A vane turns a gripper by air inside this housing. Datum: upper joint face z 0, vane axis x = y = 0, front −y.

- Neighbours are 64 square: a cover plate at z 0, a lower housing at z 31 whose Ø52 bore centres this part. A steel disc rests on it at z 33.25.
- Chamber Ø46×27, 6.5 bar. Two rubber frames enter from z 0; their leading corners are bevelled at 20°.
- Shaft Ø16; in the chamber's end wall a seal ring Ø23×1 and O-ring space Ø20.6×2.
- Fixed wall 15 wide toward −y, on Ø3 pins at (±4.5, −16).
- M5 air port in front on each side of that wall.
- Air passages at (±14, 27), with 5×1 O-rings at both joints.
- M4 screws pass at (±27.5, ±12).
- M5 heads at (±25.5, ±25.5) above z 0 need key access.
- Ø3 dowels: top (14.5, −26.5), (0, 29); bottom (−14.5, −26.5), (0, −22).
- 4 mm switches enter slots below at x ±9.5.

Key access and a round pressure chamber compete for the same square. I notch each corner by 12.5 mm, which leaves lands 39 mm wide and still 6.9 mm of wall between notch and chamber.

The part is milled from 6061-T6 bar and the chamber turned. It is hard anodised, and the chamber lapped for the seals. The chamber is blind but for the shaft's bore, so only its mouth needs a cover.

That mouth stays square. A chamfer would form a ring channel under the cover, and air would pass both seals through it. The frames' own bevelled corners lead them in instead, and at the bottom they fill a 20° cone, 0.65 mm in radius.

The air ports sit at x ±9.25. Their 2.5 mm ducts thus open just beside the fixed wall, whose flank is at 7.5. A spigot of Ø51.9 centres the lower housing. Two front grooves, 4.4 mm wide, let the switches in from z 10.

The model, in CadQuery:

```python
"""Vane housing. +Z points down from the upper joint face; stations, the sizes that end in _AT, count from 18 mm above that face."""

from math import radians, tan
import cadquery as cq


class Drilling:
    """A drilled hole; depths count from its mouth."""

    def __init__(
        self,
        d,
        depth,
        tap=0,
        ream=0,
        length=0,  # of the thread or the reamed part
        seat=(),  # counterbore: diameter, depth
        mouth=0,  # chamfer
    ):
        self.d, self.depth = d, depth
        self.tap, self.ream, self.length = tap, ream, length
        self.seat, self.mouth = seat, mouth


LEAD = 0.5
BREAK = 0.3
RAMP = 20  # degrees, of each lead-in that a seal has to climb
SPIGOT_PLAY = 0.1
JOURNAL_PLAY = 0.3
LIGHT_PRESS = 0.02
GLAND_W = 2
SMALL_GLAND_H = 0.75
DOWEL_D = 3
DOWEL_SEAT = Drilling(2.8, 4.8, ream=DOWEL_D - LIGHT_PRESS, length=4.2, mouth=BREAK)  # the dowel is pressed in
SIDE = 64
HALF = SIDE / 2
FLANGE_L = 18
VANE_HOUSING_L = 31
MIDDLE_AT = FLANGE_L + VANE_HOUSING_L


def corners(x, y):
    return [(x, y), (-x, y), (-x, -y), (x, -y)]


def pair(x, y):
    return [(x, y), (-x, y)]


def level(points, z):
    return [(x, y, z) for x, y in points]


def ramp_length(rise):
    return abs(rise) / tan(radians(RAMP))


TIES = corners(27.5, 12)
TIE_SEAT = Drilling(4.5, FLANGE_L + 1, seat=(7.4, 4.5))
TIE_HOLE = Drilling(TIE_SEAT.d, VANE_HOUSING_L + 1)
FLANGE_DOWELS, MIDDLE_DOWEL = [(14.5, -26.5), (0, 29)], (-14.5, -26.5)
SWIVEL_PORT_X, SWIVEL_PORT_AT = 9.25, 23.5
PORT = Drilling(4.2, 7.2, tap=5, length=5.5, mouth=0.15)  # M5 air port
AIR_D = 2.5
SWIVEL_DUCT = Drilling(AIR_D, 12.5)
GALLERIES = pair(14, 27)
GALLERY = Drilling(TIE_SEAT.d, VANE_HOUSING_L + 1, seat=(7, SMALL_GLAND_H))
LAND, RELIEF_R = 39, 5.5
CHAMBER_D, CHAMBER_L, HUB_D = 46, 27, 16
CHAMBER_FOOT = 0.65  # a cone, which the bevel on the seals' leading corner fills; a ramp at the mouth would let air past the vane
JOURNAL_BORE = HUB_D + JOURNAL_PLAY
CHAMBER_END_AT = FLANGE_L + CHAMBER_L
SLIPPER_T, SLIPPER_GLAND_H = 1, 1.3  # PTFE rings, each pressed on by an O-ring with 13% squeeze
CORNER_SEAL_D = 23
CORNER_GLAND_D = HUB_D + 2 * (SLIPPER_T + SLIPPER_GLAND_H)
DIVIDER_DOWELS = pair(4.5, -16)
TRACK_PLANE_AT = 55
RACE_W = 6.7
TRACK_D = 52
TRACK_AT = TRACK_PLANE_AT - RACE_W / 2
TRACK_DOWEL = (0, -22)
RACE_COVER_T = 0.4
RACE_COVER_AT = TRACK_AT - RACE_COVER_T
SLOT_X = 9.5
SLOT_D = 4.2
SLOT_SINK = 1.5
ENTRY_W, ENTRY_R, ENTRY_AT = 4.4, 2, 28
ENTRY_H = SLOT_SINK + SLOT_D / 2
Y = cq.Vector(0, 1, 0)
Z = cq.Vector(0, 0, 1)


def revolved(points):
    """Revolves the closed outline through (radius, z) points about Z."""
    return cq.Workplane("XZ").polyline(points).close().revolve(360, (0, 0, 0), (0, 1, 0))


def turned(points, zero=0):
    """Revolves a line of (diameter, station) points, closed along the axis; the piece's origin lies at station zero."""
    line = [(d / 2, s - zero) for d, s in points]
    return revolved([(0, line[0][1]), *line, (0, line[-1][1])])


def land(d, start, end, first=0, last=0):
    """A diameter between two stations; chamfers are positive on a shaft and negative in a bore."""
    return ([(d - 2 * first, start)] if first else []) + [(d, start + abs(first)), (d, end - abs(last))] + ([(d - 2 * last, end)] if last else [])


def ramp_out(line, rise):
    *rest, (d, end) = line
    return [*rest, (d, end - ramp_length(rise)), (d - 2 * rise, end)]


def drill(part, hole, way, mouths):
    """Cuts a Drilling at each mouth."""
    steps = [hole.seat] if hole.seat else []
    steps += [(hole.tap or hole.ream, hole.length)] if hole.length else []
    line, start = [], 0
    for d, end in steps + [(hole.d, hole.depth)]:
        line += land(d, start, end, 0 if line else -hole.mouth)
        start = end
    tool = revolved([(0, 0), *((d / 2, z) for d, z in line), (0, hole.depth + 0.3 * hole.d)]).val()
    for mouth in mouths:
        part = part.cut(cq.Workplane(obj=tool.moved(cq.Plane(mouth, normal=way).location)))
    return part


def chamber_line():
    # The mouth stays square, only honed in lapping: with the flange, a chamfer would make a ring channel past both seals
    seat_end = CHAMBER_END_AT + SLIPPER_T
    return [*ramp_out(land(CHAMBER_D, FLANGE_L, CHAMBER_END_AT), CHAMBER_FOOT), *land(CORNER_SEAL_D, CHAMBER_END_AT, seat_end),
            *land(CORNER_GLAND_D, seat_end, seat_end + GLAND_W, -BREAK), *land(JOURNAL_BORE, seat_end + GLAND_W, RACE_COVER_AT)]


entry = (
    cq.Workplane("XZ", origin=(0, -HALF, 0))
    .pushPoints(pair(SLOT_X, MIDDLE_AT - FLANGE_L + ENTRY_W))
    .slot2D(2 * (MIDDLE_AT + ENTRY_W - ENTRY_AT), ENTRY_W, 90)
    .extrude(-ENTRY_H)
    .faces(">Y").edges().fillet(ENTRY_R)
)
inner_corners = cq.selectors.BoxSelector((1 - HALF, 1 - HALF, 0), (HALF - 1, HALF - 1, VANE_HOUSING_L))
housing = (
    cq.Workplane("XY").rect(SIDE, LAND).extrude(VANE_HOUSING_L)
    .union(cq.Workplane("XY").rect(LAND, SIDE).extrude(VANE_HOUSING_L))
    .edges("|Z").edges(inner_corners).fillet(RELIEF_R)
    .faces("<Z or >Z").edges().chamfer(BREAK)
    .cut(entry)
    .union(turned(land(TRACK_D - SPIGOT_PLAY, MIDDLE_AT, RACE_COVER_AT, 0, LEAD), FLANGE_L))
    .cut(turned(chamber_line(), FLANGE_L))
)
housing = drill(housing, TIE_HOLE, Z, level(TIES, 0))
housing = drill(housing, GALLERY, Z, level(GALLERIES, 0))
housing = housing.cut(
    cq.Workplane("XY", origin=(0, 0, VANE_HOUSING_L))
    .pushPoints(GALLERIES).circle(GALLERY.seat[0] / 2).extrude(-SMALL_GLAND_H)
)
housing = drill(housing, DOWEL_SEAT, Z, level(FLANGE_DOWELS, 0) + level(DIVIDER_DOWELS, CHAMBER_L))
housing = drill(housing, DOWEL_SEAT, -Z, level([MIDDLE_DOWEL], VANE_HOUSING_L) + level([TRACK_DOWEL], RACE_COVER_AT - FLANGE_L))
for hole in (PORT, SWIVEL_DUCT):
    housing = drill(housing, hole, Y, level(pair(SWIVEL_PORT_X, -HALF), SWIVEL_PORT_AT - FLANGE_L))

result = housing
```
